A holding brake needs its fixed friction face. The part lies on the aluminium wall of the motor's rear housing; call that wall zero, rearward positive.

On its rear a friction ring, 32 to 38 mm across, presses with 240 N and drags with up to 1.7 N m. Three spacers, 5 mm across, also stand there on a 44 mm circle at 0°, 120° and 240°. An M3 screw runs from the front through each, its head sunk in the wall. Three more M3 screws pass from the rear into the wall, midway between.

A splined hub, 22 mm across, turns in the centre from 0.2 rearward. In the wall sits a bearing in a 28 mm bore, and its wave spring, 22 inside and 27.5 outside, needs backing at zero with 50 N. The housing's bore is 50.5 mm. The gap of the brake is 0.2 mm, so flatness counts. Quantity is 1,000 a year.

Aluminium would wear under the friction ring, so the face is a separate steel plate. S235 is enough, because the wall supports it nearly everywhere and it hardly bends.

It is a flat ring with holes, which a laser cuts without a tool at 1,000 a year. The holes are then drilled in a jig and both sides ground, since a bowed plate would eat into the 0.2 mm gap.

The outside is 50 mm, a quarter millimetre clear of the housing all round. The bore is 23: it passes the 22 mm hub with 0.5 to spare, yet still covers the wave spring from 23 to 27.5, so no extra washer is needed to back it. Six 3.4 mm holes on the 44 circle serve both sets of screws, and being evenly spaced they let the plate go on in any of six positions, either side up. It is 3.75 mm thick.

The model, in build123d:

```python
"""Brake plate."""

from build123d import *

M3_CLEAR = 3.4
BRAKE_D = 50
BRAKE_PCD = 44
SPACER_ANGLE = 0
PLATE_T = 3.75
PLATE_BORE = 23
UP = (Align.CENTER, Align.CENTER, Align.MIN)


def ring(bore, outside, length, edge=0):
    with BuildPart() as part:
        Cylinder(outside / 2, length, align=UP)
        Hole(bore / 2)
        if edge:
            chamfer(part.edges().filter_by(GeomType.CIRCLE), edge)
    return part.part


with BuildPart() as plate:
    add(ring(PLATE_BORE, BRAKE_D, PLATE_T))
    with PolarLocations(BRAKE_PCD / 2, 6, SPACER_ANGLE):
        Hole(M3_CLEAR / 2)

result = plate.part
```
